The middle of a robot's screwdriver may swing against a person's arm or a fixture's edge, and there something soft should touch first. Put a ring round the lower end of its aluminium handle.

The handle is a plain 39 mm cylinder there. Directly below it stands a 42 mm shoulder, on which the ring rests; 9 mm above that shoulder sits a narrow marking ring. The handle's head, farther up, is 48 across, and the case below is 44.

It has to stay put without glue, and be replaceable while the handle is in place, by pulling it over that head. Expect oily hands and indoor temperatures. 800 a year.

Pulled over the 48 mm head, a ring that grips a 39 mm handle must stretch by about a quarter. Silicone does that and springs back, so I press it in a simple mould.

The bore is 38.2. On the handle it is stretched by 0.8 mm, about 2 %, enough to hold it between the shoulder and the marking ring.

Outside it is 49 at the foot: 5 mm more than the case and 10 more than the grip, so an edge that comes against this spot meets rubber before metal. There are about 5 mm of silicone to give way. The height is the 9 mm available. The outside narrows to 48.6 at the top, which frees it from the mould, and the upper edge is rounded to 1.5 mm for the hand.

The model, in build123d:

```python
"""Bumper ring."""

from build123d import *

BUMPER_D = 49
BUMPER_H = 9
STRETCH = 0.8
HANDLE_D = 39


def half_section(points, plane=Plane.XZ):
    """Half the section of a round piece, from corners (diameter, z); a third size is a chamfer, or a radius if negative."""
    with BuildSketch(plane) as section:
        with BuildLine():
            Polyline([(p[0] / 2, p[1]) for p in points], close=True)
        make_face()
        for d, z, size in (p for p in points if len(p) == 3):
            corner = section.vertices().sort_by_distance((d / 2, z, 0))[0]
            if size > 0:
                chamfer(corner, size)
            else:
                fillet(corner, -size)
    return section.sketch


with BuildPart() as piece:
    revolve(half_section([(HANDLE_D - STRETCH, 0), (BUMPER_D, 0), (BUMPER_D - 0.4, BUMPER_H, -1.5), (HANDLE_D - STRETCH, BUMPER_H)]), Axis.Z)

result = piece.part
```
